Two a year of the deck that closes a balancing robot's body, carries its arm and hangs from the hoist.

Radius and angle are about the body's axis:

- Posts below, with M8 eye bolts from above: 104 mm at 60, 180, 300°.
- Arm pedestal, foot from 72.5 to 87 mm: six M5 at 81 mm from 30°; 4 mm dowels at 81 mm, 0 and 170°.
- The arm's first motor, 88 mm across, hangs through the middle.
- Shell rim: M3 at 129 mm, 40° either side of 0, 120 and 240°.
- Two radio boxes at 102 mm, -92° and 103 mm, 88°: M3, 33 mm to either side.
- Cable glands M12 × 1.5: 108 mm at -44, 20, 44°.
- Box cables, plugs up to 18 mm: 104 mm at -122, 118°.
- Push button, 16 mm: 106 mm at 162°.

Peak tilting moment from the arm: 78 N m.

The arm's moment sets the thickness. On three posts, 78 N m puts 78 / (1.5 × 0.104) = 500 N on the worst one, 17 mm outside the pedestal's foot. Even if only a 40 mm strip carries that 8.5 N m, 6 mm plate sees 35 MPa. 6061 does it easily, and the M5 screws get more than a diameter of thread.

The disc is 270 mm across, so the rim's screws at 129 mm have 6 mm of edge. The opening is 112 mm: 12 mm clear round the motor, and still well inside the pedestal's foot.

It is laser-cut, then drilled and tapped in a jig. All threads go right through, the glands' too, so only the push button needs a nut under a deck that is hard to reach once closed. The two dowel holes are reamed to hold their pins. The box cables pass through plain 20 mm holes. Black anodising finishes it.

CAD program (build123d, mm):

```python
"""Top deck."""

from collections import namedtuple
from build123d import *

Holes = namedtuple("Holes", "places d depth kind through sink step pitch")
PITCH = {2: 0.4, 2.5: 0.45, 3: 0.5, 4: 0.7, 5: 0.8, 6: 1, 8: 1.25}
CLEAR = {2: 2.4, 2.5: 2.7, 3: 3.4, 4: 4.5, 5: 5.5, 6: 6.6, 8: 8.4}
SINK = 2.24  # head of an ISO 10642 screw, in diameters


def drilled(places, d, depth, through=True):
    return Holes(places, d, depth, "drill", through, 0, None, 0)


def cleared(places, m, depth, sunk=False, step=None):
    return Holes(places, CLEAR[m], depth, "drill", True, SINK * m * sunk, step, 0)


def tapped(places, m, depth, through=False, pitch=0):
    return Holes(places, m, depth, "tap", through, 0, None, pitch or PITCH[m])


def reamed(places, d, depth, through=True):
    return Holes(places, d, depth, "ream", through, 0, None, 0)


def spaced(count, first=0):
    return [first + 360 * k / count for k in range(count)]


def circle_of(r, angles, z=0):
    return [Rot(0, 0, a) * Pos(r, 0, z) for a in angles]


def each(frames, places):
    return [f * p for f in frames for p in places]


THIRDS, BETWEEN = spaced(3), spaced(3, 60)
DOWEL = 4
DOWEL_SLIDE = 0.8
PLATE_T = 6
TOP_DECK_R = 135
TOP_HOLE_R = 56
POST_R = 104
POSTS = circle_of(POST_R, BETWEEN)
SWITCH_ANGLE = 162
SWITCH_AT = Rot(0, 0, SWITCH_ANGLE) * Pos(106, 0)
PEDESTAL_DOWEL_ANGLE = 170
PEDESTAL_BOLTS, PEDESTAL_DOWELS = [circle_of(81, angles) for angles in (spaced(6, 30), (0, PEDESTAL_DOWEL_ANGLE))]
RECEIVER_AT = Rot(0, 0, -92) * Pos(102, 0)
RECEIVER_FEET = [Pos(0, y) for y in (-33, 33)]
ROUTER_AT = Rot(0, 0, 88) * Pos(103, 0)
ROUTER_FEET = [Pos(0, y) for y in (-33, 33)]
GLANDS = circle_of(108, (-44, 20, 44))
PORTS = circle_of(104, (-122, 118))
RIM_BOLTS = [-40, 40]
RIM_BOLT_R = 129


def drill(*callouts):
    for h in callouts:
        r, end = h.d / 2, -h.depth - 0.05 * h.through
        if h.kind == "slot":
            with BuildSketch(*[Plane(p) for p in h.places]) as slots:
                SlotCenterToCenter(DOWEL_SLIDE, h.d)
            extrude(slots.sketch, end, mode=Mode.SUBTRACT)
            continue
        mouth = [(h.sink / 2, 0.05), (h.sink / 2, 0), (r, r - h.sink / 2)] if h.sink else [(r, 0.05)]
        if h.step:
            mouth = [(h.step[0] / 2, 0.05), (h.step[0] / 2, -h.step[1]), (r, -h.step[1])]
        floor = [(r, end), (0, end)]
        if h.kind == "tap" and not h.through:
            floor = [(r, end), (r - h.pitch / 2, end), (r - h.pitch / 2, end - 2 * h.pitch), (0, end - 2 * h.pitch)]
        cutter = Solid.revolve(Face(Wire.make_polygon([(x, 0, z) for x, z in [(0, 0.05), *mouth, *floor]])), 360, Axis.Z)
        with Locations(*h.places):
            add(cutter, mode=Mode.SUBTRACT)


RIM_FEET = circle_of(RIM_BOLT_R, [a + b for a in THIRDS for b in RIM_BOLTS])
BOX_FEET = each([RECEIVER_AT], RECEIVER_FEET) + each([ROUTER_AT], ROUTER_FEET)
TOP_DECK_HOLES = [cleared(POSTS, 8, PLATE_T), tapped(PEDESTAL_BOLTS, 5, PLATE_T, through=True), tapped(RIM_FEET + BOX_FEET, 3, PLATE_T, through=True),
                  reamed(PEDESTAL_DOWELS, DOWEL, PLATE_T), tapped(GLANDS, 12, PLATE_T, through=True, pitch=1.5), drilled(PORTS, 20, PLATE_T), drilled([SWITCH_AT], 16.2, PLATE_T)]
radius = TOP_DECK_R
bore = TOP_HOLE_R
thickness = PLATE_T
callouts = TOP_DECK_HOLES

with BuildPart() as piece:
    with BuildSketch():
        Circle(radius)
        if bore:
            Circle(bore, mode=Mode.SUBTRACT)
    extrude(amount=-thickness)
    drill(*callouts)

result = piece.part
```
